Design the screw closure for a one-litre glass lab bottle: tightened by hand, leakproof upside down, and able to sit one turn loose in 121 °C steam without coming off. It also sees -20 °C, ethanol and bleach.

Taking the glass rim as datum, the neck's GL45 thread (4 mm pitch, single right-hand start, major 44.3 to 45.0 mm) lies 5 to 20 mm down, and a 48.5 mm collar begins 24 mm down. The closure's own thread must be 45.15 to 45.55 mm major and 42.45 to 42.85 mm minor, in a cavity 23.6 mm deep. The mouth is 30 ± 0.3 mm in bore with a 1.5 mm rounded edge, and the rim is flat from 33 to 36.8 mm across. Outside that sits a plastic pouring ring up to 41.6 mm across, standing 0.5 mm above the rim; it must not be touched. Yearly need: 100,000.

Medical PP takes the steam and makes a springy seal in one piece with the cap, so there is no liner to clean or lose. It is injection moulded on an unscrewing core, with 0.8 degrees of draft and a sprue in the middle of the 2 mm roof.

The seal is a 20 degree cone, 29.5 to 31.2 mm across, on a lip 0.6 mm thick at its tip. It wedges into the rounded mouth with 0.18 mm squeeze a side, and the widest bore only takes it 0.4 mm deeper. A stop rib 34.6 mm across lands on the flat rim after 0.8 mm of extra travel. The ceiling sits 2 mm above the rim, 1.5 mm clear of the pouring ring, and still 0.7 mm clear when the rib lands.

A plain 48 mm lead-in guides the cap onto the neck. The threads overlap by 11.1 mm, so one turn loose leaves 1.8 turns. Outside are 40 grip ribs, 51.3 mm across, above a 53 mm band.

CAD program (CadQuery, mm):

```python
"""Cap, from its open mouth at z = 0 up to the roof; with the cap closed, the glass rim lies at z = 21.6."""

from math import cos, radians, sin, tan
import cadquery as cq

THREAD_D = 45
BORE_D = 30
CAP_DEPTH = 23.6
MOUTH_R = 1.5
EDGE_R, DRAFT = 1.8, 0.8
BAND_D, BAND_H = 53, 5.5
GRIP_D, RIBS, RIB_R, FLUTE_R, FLUTE_DEPTH = 51.3, 40, 0.6, 2.4, 0.65
ROOF, HEADROOM, MOUTH_D, MOUTH_H = 2, 2, 48, 4  # headroom over the glass rim
LIP_TIP_D, LIP_ROOT_D, LIP_T, LIP_ANGLE = 29.5, 31.2, 0.6, 20  # the sealing cone, which the thread wedges into the mouth
LIP_SQUEEZE = 0.18  # a side, at the closing torque; a wider bore takes the cone deeper
STOP_D, STOP_W, RESERVE = 34.6, 0.8, 0.8  # a rib that lands on the rim only after this further travel
DIMPLE_D, DIMPLE_DEPTH = 5, 0.3  # round the gate
CAP_H = CAP_DEPTH + ROOF


def half_section(corners):
    points = [corner[:2] for corner in corners]
    section = cq.Sketch().polygon(points + points[:1])
    for r, z, radius in (corner for corner in corners if len(corner) == 3):
        section.reset().vertices(cq.selectors.NearestToPointSelector((r, z, 0))).fillet(radius)
    return cq.Workplane("XZ").placeSketch(section.reset())


def lean(height):
    """What the draft takes off a radius over this height."""
    return height * tan(radians(DRAFT))


def grip_section(radius):
    return (
        cq.Sketch()
        .circle(radius)
        .parray(radius - FLUTE_DEPTH + FLUTE_R, 0, 360, RIBS)
        .circle(FLUTE_R, mode="s")
        .reset()
        .vertices()
        .fillet(RIB_R)
        .reset()
    )


def cap_outside():
    radius = GRIP_D / 2 - lean(CAP_H - BAND_H)
    grip = (  # ribs with flutes between them
        cq.Workplane("XY")
        .placeSketch(
            grip_section(GRIP_D / 2).moved(cq.Location((0, 0, BAND_H))),
            grip_section(radius).moved(cq.Location((0, 0, CAP_H))),
        )
        .loft(ruled=True)
    )
    envelope = half_section([  # rounded top edge and dimple
        (0, BAND_H), (BAND_D / 2, BAND_H), (radius, CAP_H, EDGE_R), (DIMPLE_D / 2, CAP_H),
        (DIMPLE_D / 2 - 1, CAP_H - DIMPLE_DEPTH), (0, CAP_H - DIMPLE_DEPTH),
    ]).revolve(360, (0, 0, 0), (0, 1, 0))
    band = half_section([
        (0, 0), (BAND_D / 2, 0), (BAND_D / 2 - lean(BAND_H), BAND_H, 0.5), (0, BAND_H),
    ]).revolve(360, (0, 0, 0), (0, 1, 0))
    return grip.intersect(envelope).union(band)


def lip_z(d):
    """Height in the cap at which the sealing cone has this diameter; it bears on the rounded mouth 3 under the ceiling."""
    angle = radians(LIP_ANGLE)
    seal_r = BORE_D / 2 + MOUTH_R * (1 - cos(angle)) + LIP_SQUEEZE
    seal_z = CAP_DEPTH - HEADROOM - MOUTH_R * (1 - sin(angle))
    return seal_z + (d / 2 - seal_r) / tan(angle)


def cap_inside():
    stop_out, stop_in, stop_z = (STOP_D + STOP_W) / 2, (STOP_D - STOP_W) / 2, CAP_DEPTH - HEADROOM + RESERVE
    root_r, root_z, tip_r, tip_z = LIP_ROOT_D / 2, lip_z(LIP_ROOT_D), LIP_TIP_D / 2, lip_z(LIP_TIP_D)
    return half_section([
        (0, 0), (MOUTH_D / 2 + 0.4, 0), (MOUTH_D / 2, 0.4), (MOUTH_D / 2 - lean(MOUTH_H), MOUTH_H, 1),  # lead-in
        (THREAD_D / 2, BAND_H), (THREAD_D / 2, CAP_DEPTH, 0.5),  # GL45 thread
        (stop_out + 0.1, CAP_DEPTH, 0.4), (stop_out, stop_z), (stop_in, stop_z), (stop_in - 0.1, CAP_DEPTH, 0.4),  # stop rib
        (root_r + lean(CAP_DEPTH - root_z), CAP_DEPTH, 0.4), (root_r, root_z), (tip_r, tip_z),  # lip, free of undercuts
        (tip_r - LIP_T, tip_z), (tip_r - LIP_T - lean(CAP_DEPTH - tip_z), CAP_DEPTH, 0.4), (0, CAP_DEPTH),
    ]).revolve(360, (0, 0, 0), (0, 1, 0))


result = cap_outside().cut(cap_inside())
```
